Two of these carry each rotor shaft of a toy quadcopter, eight in all, so 800,000 a year. The shaft is hardened steel, ground to 1.5 mm, and turns at 5,500 rpm.

The seats are in an ABS tower: 4.57 ±0.037 mm across and 1.8 mm deep, with a shoulder behind. The tower's wall is only about 1 mm, so do not burst it. The bush must stand slightly proud of its seat, because a plastic gear hub rubs on the lower one with 0.5 N and a plastic sleeve rests on the upper one. These neighbours also keep it from falling out.

The gear pushes the shaft sideways with 1.2 N at worst, 2.9 mm below the middle of the lower bush. The bushes are 15 mm apart between centres. Nobody will ever oil them.

Nobody will oil it, so the bush must bring its own oil. That means porous sintered bronze, pressed to shape, sized and soaked.

The lower bush carries the most: 1.2 × (15 + 2.9) / 15 = 1.4 N. On 1.5 × 2 mm that is 0.5 MPa at 0.43 m/s, a light duty for oiled bronze.

The bore is 1.56 mm, which gives 0.06 mm of clearance. That tolerates two seats slightly out of line. The length is 2 mm, so 0.2 mm stands proud as a running face.

Outside it measures 4.6 +0.025/0 mm, for a light press, because a harder one would strain the thin ABS wall. Seats of 4.57 ±0.037 mm are too uneven for that: the largest bush in the smallest seat is 0.092 mm tight, which stretches the wall by 2%, about where ABS yields, so the tower may crack. The lower shell's designer is therefore asked for seats of 4.60 ±0.02 mm, reached by correcting their core pins on trial shots before the run. The fit then lies between 0.02 mm loose and 0.045 mm tight, and the strain stays below 1%, about the most that ABS bears for years. A loose bush is still held between shoulder and neighbour, and it does not turn with the shaft, because the seat rubs it at three times the shaft's radius. The bush is soaked in PAO oil, because ester oils crack strained ABS. Chamfers of 0.2 mm on the outer edges start it in the seat.

The model, in FreeCAD:

```python
"""Bush."""

import FreeCAD as App
import Part
from FreeCAD import Vector

BUSH_D = 4.6  # +0.025/0, for seats of 4.60 ±0.02
BUSH_BORE = 1.56
BUSH_L = 2


bush = Part.makeCylinder(BUSH_D / 2, BUSH_L)
bush = bush.makeChamfer(0.2, [e for e in bush.Edges if isinstance(e.Curve, Part.Circle)])
bush = bush.cut(Part.makeCylinder(BUSH_BORE / 2, BUSH_L + 2, Vector(0, 0, -1)))

result = bush
Part.show(result)
```
